An electric ram works an underwater arm at 300 m. This tube encloses its rod and closes the thrust bearing of its lead screw. 120 a year. Datum: z along the ram, z = 0 at the trunnions.

- Gear case: M24 × 1.5 female thread, z = 9.4 to 18; then a 26 mm O-ring bore up to its face at z = 24.
- Needle thrust bearing, 21 mm across, with its front at z = 10.5: the tube must press on it and set its preload. The screw can pull on it with 7.7 kN.
- Nut head on the rod, 17.9 mm across, travelling between z = 11.7 and 92.7.
- Rod: 16 mm, to be guided and sealed by a 16 × 24 × 5 lip seal that can be replaced from outside.

The bearing's preload decides how the tube is held: its nose presses on the bearing, and its thread is right behind the nose. So the 7.7 kN goes from nose to thread to gear case, at about 30 MPa of shear in the thread, and the rest of the tube never feels it. The outer shoulder stops 0.3 mm short of the case, so that it can't take the preload away. Two 3 mm holes near the far end take a hook spanner.

I turn it from 6061-T6 bar and anodise it. The bore is 18 mm, a close run for the nut's head; the outside is 30 mm, a 6 mm wall. An O-ring groove in a 25.96 mm spigot seals it to the case.

At z = 101.5, almost 9 mm beyond the nut's last position, the bore narrows to 16.06 mm and guides the rod. The seal's seat opens at the end, z = 113.

CAD program (CadQuery, mm):

```python
"""Ram tube."""

import cadquery as cq

CASE_Z = (-25, 24)
THRUST_Z = (-5, 10.5)
RAM_D = 30
RAM_END = 113
ROD_D = 16
ROD_SEAL = 24

RING_Z = 21
THREAD_Z = (9.4, 18)
RAM_THREAD = 24


def make_ram_tube():
    """A hook spanner, in the holes at its far end, sets its nose to a light preload of the screw's thrust bearings, and threadlocker keeps it there."""
    nose, front = THRUST_Z[1], CASE_Z[1] + 0.3
    shoulder = THREAD_Z[1] + 0.3
    thread_r, ram_r = RAM_THREAD / 2, RAM_D / 2
    seal_r, rod_r = ROD_SEAL / 2, (ROD_D + 0.06) / 2

    tube = (
        cq.Workplane("XZ")
        .polyline([
            (9, nose + 0.3), (9.3, nose),
            (thread_r - 1, nose), (thread_r, nose + 1),
            (thread_r, 16), (11, 16), (11, shoulder),
            (12.98 - 0.4, shoulder), (12.98, shoulder + 0.4),
            (12.98, front),
            (ram_r - 0.3, front), (ram_r, front + 0.3),
            (ram_r, RAM_END - 1.5), (ram_r - 1.5, RAM_END),
            (seal_r + 0.4, RAM_END), (seal_r, RAM_END - 0.4),
            (seal_r, RAM_END - 5), (rod_r, RAM_END - 5),
            (rod_r, RAM_END - 11.5), (9, RAM_END - 11.5),
        ])
        .close()
        .revolve(360, (0, 0), (0, 1))
    )

    groove = (
        cq.Workplane("XY", origin=(0, 0, RING_Z + 0.3))
        .circle(ram_r)
        .circle(23.5 / 2)
        .extrude(1, both=True)
    )
    hole = cq.Workplane("YZ", origin=(ram_r, 0, RAM_END - 8)).circle(3 / 2).extrude(-2.5)

    return tube.cut(groove).cut(hole).cut(hole.mirror("YZ"))


result = make_ram_tube()
```
